A food delivery robot needs a cover over each of its two drive tyres, to keep wet grit off the battery and circuit boards nearby. The cover stands on the chassis floor along the ends of an opening 174 mm long and 57 mm wide, and flat plates that follow its profile close it at both sides of that width. The tyre is 165 mm across and 45 mm wide, with its axle midway along the opening and 32.5 mm below the floor's upper face; on bumps it rises up to 10 mm and moves 2 mm back, the cover carries nothing but spray, and 400 are needed a year.

The cover only has to clear the tyre at full bump and keep water in, so 1 mm DC01 steel is enough. It is one strip, 57 mm wide, laser cut and folded four times, then welded to its side plates and the floor and powder coated.

The profile rises 20 mm straight up, leans in at 45 degrees and closes with a flat top 69 mm above the floor, all measured inside. With the tyre 10 mm up and 2 mm back, that leaves 9 mm at the top, over 7 at the rear bevel and over 5 at the rear foot. A square box would also clear the tyre, but the bevels give two corners of 49 x 49 mm back to the cables outside. A rolled arch would follow the tyre more closely, for an extra operation and no useful room.

The part in build123d (millimetres):

```python
"""Wheel arch. With its two sides it keeps what the tyre throws off the battery and the boards."""

from math import sqrt
from build123d import *

THIN = 1
ARCH_X, ARCH_IN, ARCH_OUT, ARCH_H, ARCH_BEVEL = 87, 106, 163, 69, 49  # inside sizes of the splash cover over each tyre


def folded(plane, line, gauge):
    """Section of folded sheet: one face follows the line, the metal lies to its left."""
    face = [Vector(p) for p in line]
    ways = [(b - a).normalized() for a, b in zip(face, face[1:])]
    lefts = [Vector(-w.Y, w.X) for w in ways]
    back = [p + (m + n) * (gauge / (1 + m.dot(n))) for p, m, n in zip(face, lefts[:1] + lefts, lefts + lefts[-1:])]
    with BuildSketch(plane) as section:
        Polygon(*face, *back[::-1], align=None)
        for k in range(1, len(face) - 1):
            outer, inner = (face, back) if ways[k - 1].cross(ways[k]).Z > 0 else (back, face)
            fillet(section.vertices().sort_by_distance(outer[k])[0], 2 * gauge)
            fillet(section.vertices().sort_by_distance(inner[k])[0], gauge)
    return section.sketch


def arch_line(grow=0):
    x, top, bevel = ARCH_X + grow, ARCH_H + grow, ARCH_BEVEL + grow * (2 - sqrt(2))
    return [(-x, 0), (-x, top - bevel), (bevel - x, top), (x - bevel, top), (x, top - bevel), (x, 0)]


with BuildPart() as arch:
    extrude(folded(Plane.XZ, arch_line(), THIN), (ARCH_OUT - ARCH_IN) / 2, both=True)

result = arch.part
```
